We need the fixed upright that guides one side of a 2 t stacker's moving mast. Heights are from the floor.

Two steel rollers, 71.6 mm in diameter and 42 wide, run in it one above the other, 384 apart. The lower one starts at 76, and both climb 1,250. Their diameter comes in steps of 0.2, and is picked to each rail as it is rolled; 71.6 suits the nominal rail. They press fore and aft in opposite directions with 24 kN each. A bronze pad in each roller's outboard end stands 2.75 proud and needs a flat to slide on.

The moving mast's face is 4 mm inboard of the rollers. The truck's flank is 23 outboard of them, and the carriage passes 71 ahead of their axes. Chassis plates will be welded to the rear between 38 and 903, and a cross tie between 1,422 and 1,734. Ground clearance is at least 30. The air is dry and dusty. Make 400 a year.

The rollers need two facing tracks and the pads a flat between them, which is a channel. I saw it from S355 channel, 102 by 60 and 15 thick, which also welds readily to the chassis.

The 72 mm between the flanges leaves a roller 0.4 of play in all. Rolling can shift that gap by as much, so measure each rail and pick its rollers to keep the play. The flanges are 60 deep: 15 of web, 3 of gap, and the roller's 42.

The rollers' couple is 24 kN × 384 mm = 9.2 kN m. Over a section modulus of 76,600 mm³ that is 120 MPa, before any twist. Line pressure under a roller is about 760 MPa, below the 820 or so at which S355 goes on flowing, so the grade is only just enough.

The length follows the travel. The lower roller's edge starts at 40 and the upper one's ends at 1,746, so the rail runs from 38 to 1,750. Both ends get a 0.3 chamfer.

The part in FreeCAD (millimetres):

```python
"""Outer rail."""

import FreeCAD as App
import Part
from FreeCAD import Vector

SHEET_BREAK = 0.3
SILL = 38
MAST_TOP = 1750
RAIL_W = 102
RAIL_H = 60
RAIL_T = 15


def rail_section():  # at 2 t the rollers press with 760 MPa, under the 820 at which S355 would go on flowing
    corners = [
        (0, 0),
        (RAIL_W, 0),
        (RAIL_W, RAIL_H),
        (RAIL_W - RAIL_T, RAIL_H),
        (RAIL_W - RAIL_T, RAIL_T),
        (RAIL_T, RAIL_T),
        (RAIL_T, RAIL_H),
        (0, RAIL_H),
    ]
    points = [Vector(x, y, SILL) for x, y in corners]
    return Part.Face(Part.makePolygon(points + points[:1]))


rail = rail_section().extrude(Vector(0, 0, MAST_TOP - SILL))
end_edges = [e for e in rail.Edges if e.BoundBox.ZLength < 1]
result = rail.makeChamfer(SHEET_BREAK, end_edges)

Part.show(result)
```
